The pump-side half of a telescoping drive shaft needs a fork that slides on a splined shaft; all distances run from its joint's centre. The shaft has module 1 teeth at 25°, 32 less two opposite ones that must lie in line with the fork's ears, 33.7 mm over the tips; they reach from 45 to 82.6 mm and move 10 mm inward, to a stop plate 36.1 mm across and 1.5 mm thick backed by a DIN 472 circlip, and 11 mm outward, to a ring 40 mm across and 1.5 mm thick, clamped by an M44 x 1 cap with an 8 mm skirt. Two tight 25.04 mm bearing cups, with clips on inner faces at 22 ±0.015 mm, carry 9.8 kN each at 450 Nm, the mating ears (16.5 mm tip radius, 34 mm out) swing 15° each way, the spline takes grease through M6 x 1 nipples, and 6,000 are made yearly.

A solid 42CrMo4 forging is turned and bored, then broached. The broach needs a clear way through, so the bore is open at both ends, with a seat at each for the stops.

The plate rests on a shoulder at 45 - 10 = 35 mm, with the circlip's groove directly behind it. The ring's seat lies at 82.6 + 11 = 93.6 mm and is 1.4 mm deep, so the ring stands 0.1 mm proud and the cap clamps it, not the sleeve's end.

The spline's major diameter is 33.75 mm, which guides the shaft's tips with 0.05 mm of play. Outside, 44 mm carries the thread and leaves about 5 mm of wall over the teeth.

Two opposite grease ports keep the barrel balanced. The throat's floor at 27 mm clears the mating ear, whose corner reaches 24.7 mm at 15°.

The part in CadQuery (millimetres):

```python
"""Sleeve yoke."""

import cadquery as cq
from math import acos, cos, hypot, pi, radians, sin, tan

CHAMFER = 0.5
CUP_D = 25
CUP_TOP = 32
EAR_FACE = 22  # an ear's inner face, on which the clip bears
LEAD_D, LEAD_AT, LEAD_R = 25.8, 30.1, 1.5  # the level, rounded mouth of an ear's bore
PLAY = 0.05
THROAT_DRAFT = 7
THROAT_W, EDGE_R, ROOT_R = 38, 2, 4
FACING_D, FACING_REACH = 100, 16  # the sweep of the cutter that mills the ears' inner faces
SLIP_MODULE = 1
SLIP_TEETH = 32
SLIP_D = 33.7
SLIP_ANGLE = 25
SLIP_BORE = SLIP_MODULE * (SLIP_TEETH - 2)
SLIP_MAJOR = SLIP_D + PLAY
SLIP_LEAD_D = SLIP_MAJOR + 2 * CHAMFER
BARREL_D, SLEEVE_D, SLEEVE_STEP, SLEEVE_END = 49.5, 44, 66, 95
SLEEVE_EAR_R, SLEEVE_FLARE, SLEEVE_THROAT, SLEEVE_CORNER = 18.5, 11, 27, 15
SLEEVE_BELL = [(-20, 33), (28, 34.5, 22), (44, BARREL_D / 2, 8)]
SEAM_H, SEAM_DRAFT, SEAM_END = 0.4, 12, 42  # the ridge that the parting leaves along each ear; it dies out in the shoulder
SLEEVE_NIPPLE_AT, SLEEVE_NIPPLE_SEAT = 44, 24
PLUG_BORE = 36
PLUG_FLOOR = 35
PLUG_T = 1.5
CIRCLIP_GROOVE_D = 38
CIRCLIP_GROOVE_W = 1.6
STOP_SEAT_D = 40.2
STOP_SEAT = 1.4
NIPPLE_M = 6
SPOT_D = 10


def slip_spline(length):
    """An involute spline along X. The teeth in line with the ears are left out."""
    base = SLIP_MODULE * SLIP_TEETH * cos(radians(SLIP_ANGLE)) / 2
    minor, major = SLIP_BORE / 2, SLIP_MAJOR / 2
    half_way = (minor + major) / 2

    def polar(r, angle):
        return r * cos(angle), r * sin(angle)

    def flank(r, middle, side):
        roll = acos(min(base / r, 1))
        half = pi / 2 / SLIP_TEETH + tan(radians(SLIP_ANGLE)) - radians(SLIP_ANGLE) - tan(roll) + roll
        return polar(r, middle + side * half)

    middles = [2 * pi * k / SLIP_TEETH for k in range(SLIP_TEETH) if k not in (0, SLIP_TEETH // 2)]
    section = cq.Workplane("YZ").moveTo(*flank(minor, middles[0], -1))
    for middle, following in zip(middles, middles[1:] + [middles[0] + 2 * pi]):
        section = (
            section.threePointArc(flank(half_way, middle, -1), flank(major, middle, -1))
            .threePointArc(polar(major, middle), flank(major, middle, 1))
            .threePointArc(flank(half_way, middle, 1), flank(minor, middle, 1))
            .threePointArc(polar(minor, (middle + following) / 2), flank(minor, following, -1))
        )
    return section.close().extrude(length)


def ear_outline(radius, flare, length):
    """An ear seen along its bore: a round tip, and sides that spread toward the body."""
    x, z = -radius * sin(flare), radius * cos(flare)
    far_x, far_z = x + length * cos(flare), z + length * sin(flare)
    return (
        cq.Workplane("XZ", origin=(0, 2 * CUP_TOP, 0))
        .moveTo(far_x, far_z)
        .lineTo(x, z)
        .threePointArc((-radius, 0), (x, -z))
        .lineTo(far_x, -far_z)
        .close()
        .extrude(4 * CUP_TOP)
    )


def on_ear_outline(edge):
    """The edges around the ears, without the lines at which an ear's tip runs smoothly into its sides."""
    flare = radians(SLEEVE_FLARE)
    at = edge.positionAt(0.5)
    smooth = -SLEEVE_EAR_R * sin(flare)
    if at.x < smooth:
        reach = hypot(at.x, at.z)
    else:
        reach = abs(at.z) * cos(flare) - at.x * sin(flare)
    return abs(at.x - smooth) > 0.01 and abs(reach - SLEEVE_EAR_R) < 0.01


(tip, tip_r), (shoulder, shoulder_r, blend), (neck, neck_r, neck_blend) = SLEEVE_BELL
r = SLEEVE_D / 2

# The bell with its stem
profile = (
    cq.Sketch()
    .polygon([
        (tip, 0), (tip, tip_r), (shoulder, shoulder_r), (neck, neck_r),
        (SLEEVE_STEP - (neck_r - r), neck_r), (SLEEVE_STEP, r),
        (SLEEVE_END - CHAMFER, r), (SLEEVE_END, r - CHAMFER), (SLEEVE_END, 0), (tip, 0),
    ])
    .vertices(cq.NearestToPointSelector((shoulder, shoulder_r, 0)))
    .fillet(blend)
    .reset()
    .vertices(cq.NearestToPointSelector((neck, neck_r, 0)))
    .fillet(neck_blend)
    .reset()
)
bell = cq.Workplane("XZ").placeSketch(profile).revolve(360, (0, 0, 0), (1, 0, 0))

# The throat, with draft both ways from the parting on XY
throat_sketch = (
    cq.Sketch()
    .polygon([
        (-CUP_TOP, -THROAT_W / 2), (SLEEVE_THROAT, -THROAT_W / 2),
        (SLEEVE_THROAT, THROAT_W / 2), (-CUP_TOP, THROAT_W / 2), (-CUP_TOP, -THROAT_W / 2),
    ])
    .vertices(">X")
    .fillet(SLEEVE_CORNER)
    .reset()
)
throat = cq.Workplane("XY").placeSketch(throat_sketch).extrude(CUP_TOP, taper=-THROAT_DRAFT)
throat = throat.union(throat.rotate((0, 0, 0), (1, 0, 0), 180))

yoke = (
    bell.intersect(ear_outline(SLEEVE_EAR_R, radians(SLEEVE_FLARE), 1.5 * SLEEVE_END))
    .cut(throat)
    .edges()
    .filter(on_ear_outline)
    .fillet(EDGE_R)
)

# The parting ridges, on the lower side of XY
crest_r = tip_r + SEAM_H - tip * (shoulder_r - tip_r) / (shoulder - tip)
seam_sketch = (
    cq.Sketch()
    .polygon([
        (0, BARREL_D / 2), (SEAM_END, BARREL_D / 2), (shoulder, shoulder_r + SEAM_H),
        (0, crest_r), (0, BARREL_D / 2),
    ])
    .vertices(cq.NearestToPointSelector((shoulder, shoulder_r + SEAM_H, 0)))
    .fillet(blend)
    .reset()
)
seams = (
    cq.Workplane("XY")
    .placeSketch(seam_sketch)
    .extrude(ROOT_R, taper=SEAM_DRAFT)
    .mirror("XY")
    .mirror("XZ", union=True)
)
yoke = yoke.union(seams)

# Plug bore with its circlip groove, lead of the spline and stop seat
drill_r = SLIP_BORE / 2 - 1
groove_end = PLUG_FLOOR - PLUG_T
seat = SLEEVE_END - STOP_SEAT
bore = (
    cq.Workplane("XY")
    .polyline([
        (0, 0), (0, PLUG_BORE / 2),
        (groove_end - CIRCLIP_GROOVE_W, PLUG_BORE / 2), (groove_end - CIRCLIP_GROOVE_W, CIRCLIP_GROOVE_D / 2),
        (groove_end, CIRCLIP_GROOVE_D / 2), (groove_end, PLUG_BORE / 2),
        (PLUG_FLOOR, PLUG_BORE / 2), (PLUG_FLOOR, drill_r),
        (seat - (SLIP_LEAD_D / 2 - drill_r), drill_r), (seat, SLIP_LEAD_D / 2),
        (seat, STOP_SEAT_D / 2), (SLEEVE_END, STOP_SEAT_D / 2), (SLEEVE_END, 0),
    ])
    .close()
    .revolve(360, (0, 0, 0), (1, 0, 0))
)
yoke = yoke.cut(bore).cut(slip_spline(SLEEVE_END))

# Spot faces, and tapped holes from them into the bore
nipple_ports = (
    cq.Workplane("XZ", origin=(SLEEVE_NIPPLE_AT, 0, 0))
    .polyline([
        (0, 0), (NIPPLE_M / 2, 0), (NIPPLE_M / 2, SLEEVE_NIPPLE_SEAT),
        (SPOT_D / 2, SLEEVE_NIPPLE_SEAT), (SPOT_D / 2, CUP_TOP), (0, CUP_TOP),
    ])
    .close()
    .revolve(360, (0, 0, 0), (0, 1, 0))
    .mirror("XY", union=True)
)
yoke = yoke.cut(nipple_ports)

# Both cup bores in line, their mouths, and the inner faces for the clips
cup_bores = cq.Workplane("XZ", origin=(0, 1.5 * CUP_TOP, 0)).circle(CUP_D / 2).extrude(3 * CUP_TOP)
mouths = (
    cq.Workplane("XZ", origin=(0, LEAD_AT, 0))
    .circle(LEAD_D / 2)
    .extrude(-CUP_TOP)
    .edges("<Y")
    .fillet(LEAD_R)
    .mirror("XZ", union=True)
)
facing = (
    cq.Workplane("ZX", origin=(FACING_REACH - FACING_D / 2, -EAR_FACE, 0))
    .circle(FACING_D / 2)
    .extrude(2 * EAR_FACE)
)
yoke = yoke.cut(cup_bores.union(mouths).union(facing))

result = yoke
```
